A mobile cart carries its battery on an aluminium deck, just inside the rear opening. The battery needs a seat that keeps it in place and lets a dealer's technician lift it out to the rear.

Sizes from the middle of the seat, on the deck:
- Battery: 195 × 130 at the top, 193 × 128 below, 165 high, 10.5 kg. It stands on a 4 mm rubber pad.
- Strap: 25 mm webbing, over the top and down both short ends.
- Deck: four M5 threads on 150 × 90.
- Room: 75 mm to front and rear, 140 to each side.
- Foam strips, 5 mm thick when free, take up the play on the long sides.
- Load: the cart may stand on a 10° slope in any direction.

Made 80 times a year, inside a closed cabinet.

On a 10° slope the battery pushes sideways with 10.5 × 9.81 × sin 10° = 18 N, so a low rim is enough, and a low rim is easy to lift 10.5 kg over. I fold a tray from 2 mm 5052 sheet with walls 30 mm high. The corners only meet; at this load they need no weld, and inside the cabinet no coat.

Outside it measures 203 × 138, inside 199 × 134. That leaves 3 mm round the battery's lower body; on the long sides this squeezes the 5 mm foam tight.

Each short wall has a slot of 30 × 4 mm, 20 mm up, through which the strap passes, so the strap pulls the battery down onto its pad. Four 5.5 mm holes in the floor match the deck's threads. Their button heads are 2.75 mm high and stay below the top of the 4 mm pad, if the pad is cut out round them.

CAD program (CadQuery, mm):

```python
"""Battery tray. ."""

import cadquery as cq

CLEAR = {2: 2.4, 2.2: 2.4, 2.9: 3.2, 3: 3.4, 3.5: 4, 4: 4.5, 5: 5.5, 6: 6.6, 8: 9, 10: 11}
SHEET = 2
STRAP_W = 25
TRAY_W, TRAY_D, TRAY_H, STRAP_SLOT_Z = 203, 138, 30, 20


def folded(width, depth, height, t):
    """A sheet with a wall folded up from its left and right edges; walls meet corner to corner."""
    bend, gap = 2 * t, 0.2
    length = depth - 2 * bend
    inside = (
        cq.Workplane("XY", origin=(0, 0, t))
        .box(width - 2 * t, length, height, centered=(True, True, False))
        .edges("|Y and <Z")
        .fillet(t)
    )
    wings = (
        cq.Workplane("XY", origin=(0, 0, bend + gap))
        .rarray(width - t, 1, 2, 1)
        .rect(t, length + 2 * (t - gap))
        .extrude(height - bend - gap)
    )
    return (
        cq.Workplane("XY")
        .box(width, length, height, centered=(True, True, False))
        .edges("|Y and <Z")
        .fillet(2 * t)
        .cut(inside)
        .union(wings)
    )


sides = folded(TRAY_W, TRAY_D, TRAY_H, SHEET)
ends = folded(TRAY_D, TRAY_W, TRAY_H, SHEET).rotate((0, 0, 0), (0, 0, 1), 90)

strap_slots = (
    cq.Workplane("YZ")
    .center(0, STRAP_SLOT_Z)
    .slot2D(STRAP_W + 5, 4)
    .extrude(TRAY_W / 2, both=True)
)
tray_screws = (
    cq.Workplane("XY")
    .rarray(150, 90, 2, 2)
    .circle(CLEAR[5] / 2)
    .extrude(SHEET + 1)
)

pan = sides.union(ends).cut(strap_slots).cut(tray_screws)

result = pan
```
